A thermoplastic thigh socket ends in a cone, and this part, inside it, ties the socket to a metal adapter below, passing on 1,500 N and 100 N m. From the socket's inner floor as zero, the cone measures 46.5 mm across at the floor with a corner radius of 3 mm and opens at 25° a side up to 33 mm, while the adapter's 29 mm square key comes up through the floor, flush with it, with four M6 threads on an 18 mm square. The wearer's liner begins 6 mm above the floor with a radius of 13 mm, growing to 27 mm at 20 mm height; sweat gets in, the plastic creeps, and 1,500 are needed a year.

Screws that clamp plastic lose their preload as it creeps. The key is flush with the floor, so this part can sit on the key, metal on metal, and only trap the plastic around it.

It is a funnel that follows the cone at 25°, with a 0.15 mm gap for bedding resin, because a formed socket is never exactly round. It reaches 27.2 mm up, where it is 71.5 mm wide, so the moment enters the socket wall on a broad base and not only at the floor's corner.

The floor is 5 mm thick. That sinks the M6 countersunk heads, about 3.5 mm deep, and stays below the liner. At 100 N m the two far screws pull about 2 kN each, tipping over the key's edge. The funnel's wall is 2.2 mm and its rim is chamfered. All of it is round except the four holes, so it is turned from 7075 and drilled in a jig.

Sweat gets in, and its salt pits bare 7075, worst round the steel screws. So the part is anodised after drilling, about 15 µm thick, and sealed; that way the holes are coated too. The coat adds less than 0.01 mm to a face, which the bedding gap takes up. Tightening can scrape it under the screws' heads, so the screws go in with sealant on thread and head.

The part in CadQuery (millimetres):

```python
"""Socket anchor. z points up the socket, whose inner floor, the brief's zero, is at z = 88.8."""

import math
import cadquery as cq

LEAD = 0.4  # lead-in chamfer
BOLT_SQUARE = 18
SOCKET_Z = 84
SOCKET_WALL = 4.8
END_D = 42
END_FLARE = 25
END_CORNER = 3
ANCHOR_TOP, ANCHOR_T, ANCHOR_WALL, BEDDING = 116, 5, 2.2, 0.15  # the anchor fills that cone, and takes the moment up to where the socket is wide


def sin(degrees):
    return math.sin(math.radians(degrees))


def cos(degrees):
    return math.cos(math.radians(degrees))


def tan(degrees):
    return math.tan(math.radians(degrees))


SIDES = (1, -1)
SOCKET_BOLTS = [(a * BOLT_SQUARE / 2, b * BOLT_SQUARE / 2) for a in SIDES for b in SIDES]


def socket_end(z, out):
    """A corner (radius, z) so far outside the cone that the socket's end is formed on."""
    return END_D / 2 + (z - SOCKET_Z) * tan(END_FLARE) + out / cos(END_FLARE), z


floor, inside = SOCKET_Z + SOCKET_WALL, -BEDDING - ANCHOR_WALL
well = socket_end(floor + ANCHOR_T + 1, inside)
corner = socket_end(floor + END_CORNER * (1 - sin(END_FLARE)), -BEDDING)
rim_outer, _ = socket_end(ANCHOR_TOP, -BEDDING)
rim_inner, _ = socket_end(ANCHOR_TOP, inside)

# 7075, anodised 0.015 thick and sealed after drilling
result = (
    cq.Workplane("XZ")
    .moveTo(0, floor)
    .lineTo(corner[0] - END_CORNER * cos(END_FLARE), floor)
    .tangentArcPoint(corner, relative=False)
    .lineTo(rim_outer - 0.6 * sin(END_FLARE), ANCHOR_TOP - 0.6 * cos(END_FLARE))
    .lineTo(rim_outer - 0.6, ANCHOR_TOP)
    .lineTo(rim_inner + LEAD, ANCHOR_TOP)
    .lineTo(rim_inner - LEAD * sin(END_FLARE), ANCHOR_TOP - LEAD * cos(END_FLARE))
    .lineTo(*well)
    .lineTo(well[0], floor + ANCHOR_T)
    .lineTo(0, floor + ANCHOR_T)
    .close()
    .revolve(360, (0, 0, 0), (0, 1, 0))
    .copyWorkplane(cq.Workplane("XY", origin=(0, 0, floor + ANCHOR_T)))
    .pushPoints(SOCKET_BOLTS)
    .cskHole(6.6, 13.5, 90)
)
```
